This is the bottom layer of a desk globe's base. A stone disc lies on it, and one central rod clamps the two together with the stem above. Heights are measured down from this piece's top face.

- Stone disc: flat underside, 146 mm across, with a 7 mm hole
- Rod: M6, ending 15 mm down
- On the rod: a 25 × 1.5 mm washer, a 1.6 mm spring washer and a nut 10 mm across flats and 5.2 mm high, pulling 1250 N
- Nothing metal may reach the underside, where a thin soft pad is stuck.
- The base may be 165 mm across at most.
- It is seen, and should suit a study's furniture.
- Heated rooms, 30 to 70% humidity
- Yearly need: 10,000

Acacia suits the furniture and is easy to recess from below, so the stone needs only a plain hole. I rout the disc from planed board, underside first, with the grain in its plane, and varnish it.

It is 150 mm across, which shows a 2 mm margin round the stone, and 16 mm thick, so the rod ends 1 mm inside the underside. A counterbore 27 mm wide and 12 mm deep takes the 25 mm washer and the nut. It leaves 4 mm of wood, which is squeezed flat against the stone and not bent. Under the washer 1250 N makes 2.8 MPa across the grain. The rod passes through a 7 mm hole. Both outer edges are rounded to 2 mm, which keeps the underside flat out to 146 mm for the pad.

The part in CadQuery (millimetres):

```python
"""Wooden disc. Its underside is at z = 0, and its top face, from which the brief measures down, at z = 16."""

import cadquery as cq

ROD_HOLE = 7
WOOD_D, WOOD_EDGE = 150, 2
WOOD_T, COUNTERBORE_D, COUNTERBORE_H = 16, 27, 12

disc = (
    cq.Workplane("XY")
    .circle(WOOD_D / 2)
    .extrude(WOOD_T)
    .edges("%CIRCLE")
    .fillet(WOOD_EDGE)
    .faces("<Z")
    .workplane(origin=(0, 0, 0))
    .cboreHole(ROD_HOLE, COUNTERBORE_D, COUNTERBORE_H)
)

result = disc
```
